Roller tables in a sack-handling line stand on four square steel posts. Low down, a tie joins the posts along each side. Each cell has three tables, so 240 ties a year are wanted.

What it meets, from the tie's middle:
- posts 45 mm square, their corners rounded at 4 mm, with facing sides 616 mm apart, so 308 mm each way;
- on some tables, two light angles with a dust drawer, which rest across the ties;
- an M4 earth screw on the outward side, 270 mm from the middle, near a post.

What it bears: it keeps the posts from racking when a 25 kg sack is set down. A fitter of 100 kg may also step on its middle. It stands on a dusty floor and is painted with the frame.

With posts fixed at both ends, the length is simply 616 mm. I saw it from 40 x 80 x 3 mm rectangular tube in S235, which welds to the posts and needs no other forming.

The 80 mm side stands upright. It gives a long weld on each post, and that is what resists racking. The 40 mm side is 5 mm narrower than the post, but the post's flat is only 37 mm wide between its rounded corners. So the upright welds have no flat ledge: each fills the groove between the tie's side and the post's corner, where the tie's edge stands 0.3 mm off the post. A fitter's 981 N in the middle makes 151 N m, or 11 MPa in this section, so strength is not the limit.

Welding closes both ends. A Ø5 hole in the underside lets the hot air out, and points down so that dust does not settle in it. The earth screw gets an M4 thread straight in the 3 mm wall.

The model, in CadQuery:

```python
"""Stretcher: the tie, drawn from its middle. It lies along Z, with Y up and +X outward."""

import cadquery as cq

TABLE_L = 706
POST = 45
BEAM = (40, 80)
TABLE_EARTH = 270

LONG_BEAM = TABLE_L - 2 * POST
BOX_WALL = 3


def box_tube(w, h, length):
    bore = (
        cq.Workplane("XY")
        .box(w - 2 * BOX_WALL, h - 2 * BOX_WALL, length)
        .edges("|Z")
        .fillet(1)
    )
    return cq.Workplane("XY").box(w, h, length).edges("|Z").fillet(BOX_WALL + 1).cut(bore)


def vented(length):
    """A beam with a weld vent below."""
    vent = cq.Workplane("XZ", origin=(0, -BEAM[1] / 2, 0)).circle(5 / 2).extrude(-BOX_WALL)
    return box_tube(*BEAM, length).cut(vent)


earth_hole = (
    cq.Workplane("YZ", origin=(BEAM[0] / 2, 0, TABLE_EARTH))
    .circle(4 / 2)
    .extrude(-BOX_WALL)
)  # for the earth screw

result = vented(LONG_BEAM).cut(earth_hole)
```
